- Needed: 200,000 a year, two in each robot vacuum.
- This is the hard core of a side brush. It carries the drive from the shaft into a soft TPU hub that is moulded round it.
- Heights are above the floor. The hub is 29 mm across and reaches from 9 to 16.6.
- The shaft comes from above, with a shoulder at 16.6. Below this is a 5.4 mm square with 0.6 corners, tapering by 0.6 degrees a side, 7.4 long and slit into two prongs.
- Two opposite sides have barbs, 0.4 proud, which catch 5.65 below the shoulder.
- Torque: 0.03 N m in use, 0.14 when the brush jams.
- The owner pushes the brush on and pulls it off by hand, among dust and hair.

TPU doesn't bond well to acetal, so shape has to carry the torque. The outside is a triangle with cut-off corners, 7.4 mm from the axis to its long sides and 9 to its short ones. A flange at mid height, 1.2 thick and 1 mm proud, keeps the hub from sliding off.

I choose acetal because it is slippery and springy where barbs scrape past at every brush change. It is injection moulded.

The square socket is 5.5 mm wide at its mouth, tapers like the shaft and is 5.6 deep. Below it the hole opens to 7.6 mm round, which leaves a ledge for the barbs to catch under. A jam presses on each of the square's four sides near a corner, about 2 mm off its middle, with 0.14 N m / (4 × 2 mm) = 18 N.

Six blind pockets from above thin the heavy sections round the socket, so they sink less. The underside has twelve shallow radial grooves.

CAD program (FreeCAD, mm):

```python
"""Brush centre."""

import math
import FreeCAD as App
import Part
from FreeCAD import Vector

DRAFT = 0.6  # degrees a side: outside, socket, recess and pockets; the flange has none
CENTRE_FLAT, CENTRE_TIP, CENTRE_HOLE, CENTRE_FLUTES = 7.4, 9, 7.6, 12  # the keyed centre: to its long sides, to its short sides
BRUSH_LOW = 9
BRUSH_HIGH = 16.6
SLEEVE_Z = 12
SQUARE = 5.4
SQUARE_L = 5.6


def tan(degrees):
    return math.tan(math.radians(degrees))


def polar(radius, degrees):
    return radius * math.cos(math.radians(degrees)), radius * math.sin(math.radians(degrees))


def outline(corners, radius):
    """A flat closed wire through corners, each rounded to radius."""
    arcs = []
    for i, corner in enumerate(corners):
        back = (corners[i - 1] - corner).normalize()
        ahead = (corners[(i + 1) % len(corners)] - corner).normalize()
        half = back.getAngle(ahead) / 2
        reach = radius / math.tan(half)
        middle = (back + ahead).normalize() * (radius / math.sin(half) - radius)
        arcs.append((corner + back * reach, corner + middle, corner + ahead * reach))
    edges = []
    for i, (start, middle, end) in enumerate(arcs):
        edges.append(Part.Arc(start, middle, end).toShape())
        edges.append(Part.LineSegment(end, arcs[(i + 1) % len(arcs)][0]).toShape())
    return Part.Wire(edges)


def drafted(section, z0, z1, draft=DRAFT):
    """The outline at z0, extruded with draft so that it narrows toward z1."""
    inset = abs(z1 - z0) * tan(draft)
    return Part.makeLoft([section(z0), section(z1, inset=inset)], True, True)


def boss(x, y, z0, z1, d, draft=DRAFT):
    """A round boss, or the pin that cores a well: d at its free end z1, wider toward z0."""
    height = abs(z1 - z0)
    return Part.makeCone(d / 2 + height * tan(draft), d / 2, height, Vector(x, y, z0), Vector(0, 0, z1 - z0))


def centre_outline(z, by=0, inset=0):
    sides = (CENTRE_FLAT + by - inset, CENTRE_TIP + by - inset)
    corners = []
    for k in range(6):
        this, following = sides[k % 2], sides[(k + 1) % 2]
        corner = Vector(this, (following - this / 2) / math.sin(math.radians(60)), z)
        corners.append(App.Rotation(Vector(0, 0, 1), 60 * k).multVec(corner))
    return outline(corners, 2 - inset)


def socket_outline(z, inset=0):
    s = socket - inset
    return outline([Vector(-s, -s, z), Vector(s, -s, z), Vector(s, s, z), Vector(-s, s, z)], 0.6 - inset)


def centre_blank():
    """The brush centre's outside: a flange at mid height holds it in the soft hub."""
    low, high = [drafted(centre_outline, SLEEVE_Z + 2, z) for z in (BRUSH_LOW, BRUSH_HIGH)]
    flange = Part.Face(centre_outline(SLEEVE_Z + 1.4, by=1)).extrude(Vector(0, 0, 1.2))
    return flange.multiFuse([low, high]).removeSplitter()


socket, shoulder = SQUARE / 2 + 0.05, BRUSH_HIGH - SQUARE_L
centre = centre_blank()
centre = centre.cut(drafted(socket_outline, BRUSH_HIGH, shoulder))
centre = centre.cut(boss(0, 0, BRUSH_LOW, shoulder, CENTRE_HOLE))  # the barbs catch in the recess
for r, a, d in ((6.1, 60, 3), (5.2, 0, 1.9)):
    for k in range(3):
        centre = centre.cut(boss(*polar(r, a + 120 * k), BRUSH_HIGH, shoulder + 1, d))

x0, x1 = CENTRE_HOLE / 2 + 0.8, CENTRE_FLAT - 0.4
profile = Part.makePolygon([
    Vector(x0, -0.5, BRUSH_LOW),
    Vector(x0, 0.5, BRUSH_LOW),
    Vector(x0, 0, BRUSH_LOW + 0.35),
    Vector(x0, -0.5, BRUSH_LOW),
])
flute = Part.Face(profile).extrude(Vector(x1 - x0, 0, 0))
for k in range(CENTRE_FLUTES):
    centre = centre.cut(flute.rotated(Vector(0, 0, 0), Vector(0, 0, 1), (180 + 360 * k) / CENTRE_FLUTES))

result = centre.removeSplitter()
Part.show(result)
```
